- First gear of the drive in a toy robot's foot, fixed on the motor's shaft.
- Motor: 2 mm knurled steel shaft, standing 9.5 mm out of the front face; 8,000 rpm free, 4.3 N mm at stall. A 6 mm boss covers the shaft's first 1.6 mm.
- Mating gear: acetal, 34 teeth, module 0.5, 20° pressure angle, profile shift -0.3, at 11.5 mm centres. Its teeth lie 5.3 to 7.3 mm from the motor's face.
- Wanted ratio: 34 to 12.
- The case leaves a round space of 8.2 mm diameter, from 1.8 to 9.6 mm from the motor's face.
- Greased once, for life.
- 120,000 a year, fitted by hand press.

Twelve teeth at 20° would be undercut at the root. Avoiding that takes a profile shift of (17 − 12) / 17 = 0.29, so the pinion gets +0.3. This balances the gear's −0.3 and keeps the 11.5 mm centres. The tip diameter becomes 7.3 mm, which clears the 8.2 mm space.

The load is small: 4.3 N mm at 3 mm radius is 1.4 N on a tooth, or about 5 MPa over the 2 mm of meshing width. Injection moulded acetal carries that and runs quietly against the other gear.

The length of 4.5 mm comes from the press fit, not the teeth. It gives the knurled shaft more to grip, and covers the gear's width with at least 1 mm to spare at each end, so the pressing depth isn't critical. The bore is 1.92 mm for the 2 mm shaft. It goes right through, so the shaft's end may show.

The part in CadQuery (millimetres):

```python
"""Pinion. Its axis is X; x = 0 is its end towards the motor, pressed on to 4.3 mm from the motor's face."""

import math
import cadquery as cq


def polar(r, angle):
    return r * math.cos(math.radians(angle)), r * math.sin(math.radians(angle))


PIN_D = 2
MODULE = 0.5
PINION_TEETH = 12
SHIFT = 0.3
BACKLASH = 0.1


def gear_outline(teeth, shift):
    """Involute teeth at 20 degrees, one of them on +Y."""
    pitch, pressure = MODULE * teeth / 2, math.radians(20)
    base, root, tip = pitch * math.cos(pressure), pitch + MODULE * (shift - 1.25), pitch + MODULE * (shift + 1)
    involute = lambda a: math.tan(a) - a
    thick = (MODULE * (math.pi / 2 + 2 * shift * math.tan(pressure)) - BACKLASH / 2) / (2 * pitch) + involute(pressure)
    flank = [(r, math.degrees(thick - involute(math.acos(min(base / r, 1))))) for r in (root, (root + tip) / 2, tip)]
    outline = cq.Workplane("YZ")
    for k in range(teeth):
        up, down = ([polar(r, 360 * k / teeth + s * a) for r, a in flank] for s in (-1, 1))
        outline = outline.lineTo(*up[0]) if k else outline.moveTo(*up[0])
        outline = outline.threePointArc(up[1], up[2]).lineTo(*down[2]).threePointArc(down[1], down[0])
    return outline.close()


result = (
    gear_outline(PINION_TEETH, SHIFT)
    .extrude(4.5)
    .faces(">X")
    .workplane(origin=(0, 0, 0))
    .hole(PIN_D - 0.08)
)
```
